This is the blue button that a gloved thumb presses, and two fingers turn, to work and set a 1000 µL pipette; its colour marks the size. It fits over a ten-sided acetal head, 14.46 mm across flats and 5.6 mm high, which has two opposite barbs standing 0.24 mm out of the flats from 1.4 to 1.8 mm above the head's lower edge, and service staff must be able to pull it off by hand to reach a nut inside. Above 1.4 mm the head's flats lean in 0.6°, and its top edge has a 0.3 mm chamfer. At full stroke it sinks into a 19 mm round well whose floor is then 0.5 mm below that lower edge; it must bear 40 N of thumb force with 10 N sideways, a 0.15 N m twist and wiping with 70 % ethanol, and the yearly need is 100,000.

The cap has to carry the colour, drive the head and still come off by hand. Blue polypropylene resists ethanol and stretches enough both to snap on and to leave the mould.

Inside is a ten-sided socket with 0.02 mm of play a side. To slip round, its flats would have to stretch 0.35 mm over the head's corners. The socket is as deep as the head is high, so thumb force goes straight into the head and not into the barbs.

A groove 0.24 mm deep crosses all ten flats, so the cap goes on in any of ten positions. Stripping it off the core's bead stretches it 0.24 / 7.25 = 3.3 %, so no collapsing core is needed.

Outside, ten facets give a gloved grip. At 18.2 mm over the corners they clear the 19 mm well. The top is a low dome, 7.9 mm above the rim, with a rounded edge for the thumb.

The part in OpenSCAD (millimetres):

```openscad
// Knob cap.

$fn = 96;

DRAFT = 0.6;
PLAY = 0.2;
CAP_R = 9.1;
CAP_H = 6.8;
CAP_DOME = 1.1;
CAP_EDGE = 1;
FACETS = 10;
HEAD_R = 7.6;
SKIRT_R = 6.3;
HEAD_H = 5.6;
BEAD = 0.24;
BEAD_H = 1.4;
BEAD_LAND = 0.4;
BEAD_RAMP = 0.5;
EDGE_BREAK = 0.3;
EPS = 0.01;

// Corner radius of a faceted prism of radius r, at height h up its drafted flats.
function drafted(r, h) = r - h * tan(DRAFT) / cos(180 / FACETS);

// The knob's head, or with a gap the room for it in the cap: ten flats that drive.
module make_head(gap = 0) {
    r = HEAD_R + gap;
    drive_h = HEAD_H - BEAD_H;
    hull($fn = FACETS) {
        translate([0, 0, -EPS])
            cylinder(h = BEAD_H + EPS, r = r, $fn = FACETS);
        translate([0, 0, BEAD_H])
            cylinder(h = drive_h - EDGE_BREAK, r1 = r, r2 = drafted(r, drive_h - EDGE_BREAK), $fn = FACETS);
        translate([0, 0, HEAD_H - EDGE_BREAK])
            cylinder(h = EDGE_BREAK, r1 = drafted(r, drive_h - EDGE_BREAK),
                     r2 = drafted(r, drive_h) - EDGE_BREAK / cos(180 / FACETS), $fn = FACETS);
    }
}

// The ring that cuts the groove for the head's two barbs, with a ramp on both sides, so that the cap can be pulled off.
module make_bead(gap = 0) {
    flat = HEAD_R * cos(180 / FACETS) + gap;
    top = BEAD_H + BEAD_LAND;
    rotate_extrude()
        polygon([[SKIRT_R, BEAD_H - BEAD_RAMP], [flat - PLAY / 4, BEAD_H - BEAD_RAMP], [flat + BEAD, BEAD_H], [flat + BEAD, top],
                 [flat - PLAY / 2, top + 2 * BEAD_RAMP], [SKIRT_R, top + 2 * BEAD_RAMP]]);
}

// The domed top and its sloped edge, with a fillet between them.
module crown() {
    rim = [CAP_R - CAP_EDGE, CAP_H];
    corner = [CAP_R + PLAY, CAP_H - CAP_EDGE];
    fillet_r = 2 * CAP_EDGE;

    dome_r = (rim[0] * rim[0] + CAP_DOME * CAP_DOME) / (2 * CAP_DOME);
    dome_c = [0, CAP_H + CAP_DOME - dome_r];

    // The fillet's centre lies fillet_r inside both the slope and the dome.
    along = (corner - rim) / norm(corner - rim);
    out = [-along[1], along[0]];
    q = rim - fillet_r * out - dome_c;
    t = -q * along - sqrt(pow(q * along, 2) - q * q + pow(dome_r - fillet_r, 2));
    fillet_c = dome_c + q + t * along;

    // Angles from the vertical, where the fillet meets the dome and the slope.
    a_dome = atan2(fillet_c[0] - dome_c[0], fillet_c[1] - dome_c[1]);
    a_slope = atan2(out[0], out[1]);

    rotate_extrude()
        polygon(concat(
            [for (i = [0:24]) let (a = a_dome * i / 24) dome_c + dome_r * [sin(a), cos(a)]],
            [for (i = [1:8]) let (a = a_dome + (a_slope - a_dome) * i / 8) fillet_c + fillet_r * [sin(a), cos(a)]],
            [corner, [CAP_R + PLAY, -EPS], [0, -EPS]]
        ));
}

module cap() {
    blank_h = CAP_H + CAP_DOME + EPS;
    difference() {
        intersection() {
            cylinder(h = blank_h, r1 = CAP_R, r2 = drafted(CAP_R, blank_h), $fn = FACETS);
            crown();
        }
        make_head(PLAY / 10);
        make_bead(PLAY / 10);
    }
}

cap();
```
